This is the front of the lift carriage on a driverless forklift, and it joins the carriage to the scissor arms that push the load forward. Heights count from the top of the carriage's shelf, which meets its rear face: two side plates back it from -90 to 690 mm, with outer faces 404 mm apart, and two upright tracks, 580 mm over their backs, stand on its front from -140 to 700. The arms' pivots in these tracks, at 660, each pull forward with about 40 kN at full reach. Two reach cylinders stand on the shelf at 135 mm either side of the middle and swing forward through the plate's plane, their lugs extending to 166 mm from the middle, and the ends of their base pins, 45 mm above the shelf, to 171 mm; 200 are needed a year.

The tracks decide the outline: 580 x 840 mm, so each is supported over its full length. The plate is 19 mm S355, laser-cut, and welded to the side plates, shelf and tracks.

The cylinders need a way through. A window 344 mm wide clears their lugs by 5.6 mm on each side, but the pins' ends, which reach 2.5 mm into the plate's plane, by only 0.8 mm, so the lugs must be set from the window's edges before they are welded. Its lower edge lies flush with the shelf's top, so the lugs can stand across both. It ends at 595 mm, which leaves a bridge 105 mm high joining the two sides at the pivots, where the pull is greatest.

The window also stops 11 mm inside the side plates' inner faces, which leaves a ledge for a fillet weld along them. Its upper corners have a radius of 30 mm, because a sharp corner beside the pivots would start cracks under repeated loads.

The part in build123d (millimetres):

```python
"""Carriage plate. z counts from the floor, with the shelf's top at 255.4; the rear face lies on y = 0, the front looks to +y."""

from build123d import *

CUT = Mode.SUBTRACT
P19 = 19.05
P25 = 25.4
FRAME_Z = 115
FRAME_TOP = 955
FRAME_HALF = 290
CARRIAGE_SHELF_Z = 230


def outline(*corners):
    """A face through corners (u, v), or (u, v, radius) where one is rounded."""
    face = Face(Wire.make_polygon([c[:2] for c in corners]))
    for c in corners:
        if len(c) > 2:
            face = face.fillet_2d(c[2], [face.vertices().sort_by_distance((*c[:2], 0))[0]])
    return face if face.normal_at().Z > 0 else -face


def mirrored(*half):
    """The corners of a right half, followed by those of the left."""
    return [*half, *((-c[0], *c[1:]) for c in reversed(half))]


with BuildPart() as plate:
    with BuildSketch(Plane.XZ):
        add(outline(*mirrored((FRAME_HALF, FRAME_Z, 6), (FRAME_HALF, FRAME_TOP, 6))))
        add(outline(*mirrored((172, CARRIAGE_SHELF_Z + P25), (172, 850, 30))), mode=CUT)
    extrude(amount=-P19)

result = plate.part
```
